- Covers the cable crossing on the right side of a robot's elbow, where cables leave the arm and enter the hollow elbow pivot.
- Datum: the elbow axis on the fork's flat side face.
- That face is outlined by two arcs, R68 about the axis and R52 about a point 115 below, joined by straight lines.
- M4 threads: 61.5 above; 60.2 either side and 12.8 up; 52 either side and 68 down; 160.5 below.
- A gasket about 5 mm wide follows the edge.
- Clear height for the cables: 14 mm over the face, and 18 mm round the axis, where they turn into the pivot.
- A hose bundle swings past outside: no sharp edges, no proud screw heads at the rim.
- 3 kPa of air inside; solvent and overspray outside.
- Yearly need: 300.

A deep shell with a rounded outside and screw seats set into it suits a casting. At 300 a year that means a sand casting in A356 from a simple pattern, with only the rim faced and its outer edge broken, the holes drilled and the screw seats counterbored, then paint.

The shell is 4 mm thick and 20 mm high, which leaves 16 mm inside. Over the elbow axis a round cap rises 4 mm more and gives 20 mm where the cables turn. The top edges have an 11 mm radius, so the hose slides over them.

The six M4 screws stand in grooves in the side wall. Their heads bear 11.5 mm above the rim, below the top and out of the hose's way. Slim posts under them carry the clamping force straight down to the gasket. The walls lean by 2°, and the grooves open outward, so the pattern draws without loose pieces.

The grooves cut through the rounded top edges, and facing leaves the rim square. Both would give sharp edges where the hose can rub. The rim's outer edge is therefore broken by 0.5 mm after facing, which leaves 3.5 mm of the 4 mm wall on the gasket. The mouths of the grooves are rounded by 1 mm on the pattern. That radius is a note on the casting drawing, and the program draws the mouths without it.

CAD program (build123d, mm):

```python
"""Fork cover, lying on its rim: z is the elbow axis and points away from the fork, y points up the fork.

The rim is on z = 0; the squeezed gasket holds it 0.8 mm off the fork's face.
"""

import math
from collections import namedtuple
from functools import cache
from build123d import *

Holes = namedtuple("Holes", "plane points d depth kind head sink", defaults=("drill", 0, 0))  # kind: drill, tap, ream, or gauge (reamed down to the drill's cone); head, sink: a counterbore


def side(x, way, y=0, z=0):
    """A face that looks right (way 1) or left (-1)."""
    return Plane((x, y, z), x_dir=(0, way, 0), z_dir=(way, 0, 0))


def level(z, way=1, y=0):
    """A face that looks up (way 1) or down (-1)."""
    return Plane((0, y, z), x_dir=(way, 0, 0), z_dir=(0, 0, way))


def placed(place, plane):
    return Plane(place * plane.location)


def polar(r, angle, y=0):
    return r * math.cos(math.radians(angle)), y + r * math.sin(math.radians(angle))


def pairs(*points):
    """Each point and its mirror image across the middle line."""
    return [(way * x, y) for x, y in points for way in (1, -1)]


def tan(angle):
    return math.tan(math.radians(angle))


ARM_L = 550  # shoulder to elbow
DRAFT, STOCK = 1.2, 2  # castings: draft angle, machining stock
SKIN = 4
PITCH = {3: 0.5, 4: 0.7, 5: 0.8, 6: 1, 8: 1.25, 9.728: 0.907, 10: 1.5, 12: 1.75, 13.157: 1.337, 16: 1.5}
CLEAR = {3: 3.4, 4: 4.5, 5: 5.5, 6: 6.6, 8: 9, 10: 11}
HEAD = {3: 5.5, 4: 7, 5: 8.5, 6: 10, 8: 13, 10: 16}
POINT, JIG_POINT = 140, 118  # drill points
BELT3 = (5, 24, 24, 115)
BELT5 = (3, 24, 30, 135)
FLUTE_R = 5.5
FORK_TILT = 10
LOBE_R = 52
DRUM_R = 68
FORK_L = -82
FORK_R = 73
COVER_EDGE = 11
COVER_SEAT = 11.5
POST_R = 6
SCREW_IN = 6.5
LOW_COVER_H = 20
CROWN = 4
RIM_BREAK = 0.5  # chamfer of the faced rim's outer edge, for the hose
FORK = Location((0, 0, ARM_L), (FORK_TILT, 0, 0))
FORK_LEFT, FORK_RIGHT = placed(FORK, side(FORK_L, -1)), placed(FORK, side(FORK_R, 1))
FORK_FLUTES = [*((*polar(DRUM_R - SCREW_IN, a), a) for a in (90, 12, 168)), (52, -68, -8), (-52, -68, 188), (0, -BELT3[3] - LOBE_R + SCREW_IN, -90)]
FORK_POINTS = [f[:2] for f in FORK_FLUTES]
ARM_LEFT_TAPS, ARM_RIGHT_TAPS = (Holes(face, FORK_POINTS, 4, 9, "tap") for face in (FORK_LEFT, FORK_RIGHT))
FORE_R = 55
FORE_X = 50
FORE = Rot(-90, 0, 0)
FORE_LEFT, FORE_RIGHT = placed(FORE, side(-FORE_X, -1)), placed(FORE, side(FORE_X, 1))
FORE_FLUTES = [(0, FORE_R - SCREW_IN, 90), *((x, y, 180 * (x < 0)) for x, y in pairs((FORE_R - SCREW_IN, -15), (FORE_R - SCREW_IN, 30 - BELT5[3]))), (0, -BELT5[3] - FORE_R + SCREW_IN, -90)]
FORE_POINTS = [f[:2] for f in FORE_FLUTES]
FORE_LEFT_TAPS, FORE_RIGHT_TAPS = (Holes(face, FORE_POINTS, 4, 9, "tap") for face in (FORE_LEFT, FORE_RIGHT))


def disc(r, x=0, y=0):
    with BuildSketch() as shape:
        with Locations((x, y)):
            Circle(r)
    return shape.face()


def link(a, ra, b, rb):
    """The outline round two circles."""
    way = math.degrees(math.atan2(b[1] - a[1], b[0] - a[0]))
    spread = math.degrees(math.acos((ra - rb) / math.dist(a, b)))
    on = lambda centre, r, angle: Vector(centre) + Vector(polar(r, way + angle))
    with BuildSketch() as shape:
        with BuildLine():
            Line(on(a, ra, -spread), on(b, rb, -spread))
            ThreePointArc(on(b, rb, -spread), on(b, rb, 0), on(b, rb, spread))
            Line(on(b, rb, spread), on(a, ra, spread))
            ThreePointArc(on(a, ra, spread), on(a, ra, 180), on(a, ra, -spread))
        make_face()
    return shape.face()


def block(shape, plane, height, edge=0, draft=0):
    """An outline raised from a plane, with draft, and with its top edge rounded."""
    with BuildPart() as body:
        extrude(shape, amount=height, dir=(0, 0, 1), taper=draft)
        if edge:
            fillet(body.faces().sort_by(Axis.Z)[-1].edges(), edge)
    return body.part.moved(plane.location)


def turned(profile, plane=Plane.XY):
    """A solid of revolution through (diameter, z) points."""
    with BuildPart() as body:
        with BuildSketch(Plane.XZ):
            Polygon(*[(d / 2, z) for d, z in profile], align=None)
        revolve(axis=Axis.Z)
    return body.part.moved(plane.location)


def drill(*patterns):
    """Drilled, reamed and tapped holes. Threads stand at their major diameter."""
    for h in patterns:
        pilot, more = {"drill": (h.d, 0), "gauge": (h.d, 0), "ream": (h.d - 0.2, 1.5), "tap": (h.d - PITCH.get(h.d, 0), 3 * PITCH.get(h.d, 0))}[h.kind]
        wall = [(h.head, 0), (h.head, -h.sink), (h.d, -h.sink)] if h.head else [(h.d, 0)]
        rest, point = [(pilot, -h.depth), (pilot, -h.depth - more)] if more else [], JIG_POINT if h.kind == "gauge" else POINT
        tool = turned([(0, 0), *wall, (h.d, -h.depth), *rest, (0, -h.depth - more - pilot / 2 / tan(point / 2))])
        add([tool.moved(h.plane.location * Pos(*p)) for p in h.points], mode=Mode.SUBTRACT)


def face_off(shape, plane, height=12):
    add(block(shape, plane, height), mode=Mode.SUBTRACT)


def flutes(spots, r, z0, z1):
    """Grooves from z0 to z1 that open outward from (x, y, angle), with draft."""
    top = r + (z1 - z0) * tan(DRAFT)
    groove = block(link((0, 0), top, (-20, 0), top), level(z1, -1), z1 - z0, draft=DRAFT)
    return [groove.moved(Location((x, y, 0), (0, 0, angle))) for x, y, angle in spots]


def fork_outline(inset=0):
    return link((0, 0), DRUM_R - inset, (0, -BELT3[3]), LOBE_R - inset)


def cover_holes(taps, seat):
    return Holes(level(seat + 3), taps.points, CLEAR[taps.d], seat + 4, "drill", HEAD[taps.d] + 1, 3)


FORK_COVER_HOLES, FORE_COVER_HOLES = (cover_holes(taps, COVER_SEAT) for taps in (ARM_LEFT_TAPS, FORE_LEFT_TAPS))


def posted(body, spots, top):
    """Skin and room of a cover whose M4 screws lie in flutes above slim posts."""
    with BuildPart() as skin:
        add(body(0))
        add(flutes(spots, FLUTE_R - 0.7, COVER_SEAT + 1, top), mode=Mode.SUBTRACT)  # the pattern rounds their mouths by 1 mm: a note on the casting drawing
    with BuildPart() as room:
        add(body(SKIN))
        add(flutes(spots, POST_R - 0.3, -STOCK - 2, COVER_SEAT), mode=Mode.SUBTRACT)
        add(flutes(spots, FLUTE_R + SKIN - 1, COVER_SEAT + 1 - SKIN, top), mode=Mode.SUBTRACT)
    return skin.part, room.part


def dished(shape, inset, height, edge):
    low = -STOCK - bool(inset)
    return block(shape, level(low), height - inset - low, edge - inset, 2)


def machined_cover(casting, *holes):
    skin, room = casting
    with BuildPart() as cover:
        add(skin)
        add(room, mode=Mode.SUBTRACT)
        face_off(disc(300), level(0, -1))
        chamfer(cover.faces().sort_by(Axis.Z)[0].outer_wire().edges(), RIM_BREAK)
        drill(*holes)
    return cover.part


@cache
def fork_cover_casting(height):
    """An elbow cover: a round cap on the axis, and a lower lobe."""
    def body(inset):
        with BuildPart() as shape:
            add(dished(fork_outline(inset), inset, height, COVER_EDGE))
            add(block(disc(DRUM_R - 0.6 - inset), level(0), height + CROWN - inset, COVER_EDGE - inset, 2))
        return shape.part
    return posted(body, FORK_FLUTES, height + CROWN + 1)


result = machined_cover(fork_cover_casting(LOW_COVER_H), FORK_COVER_HOLES)
```
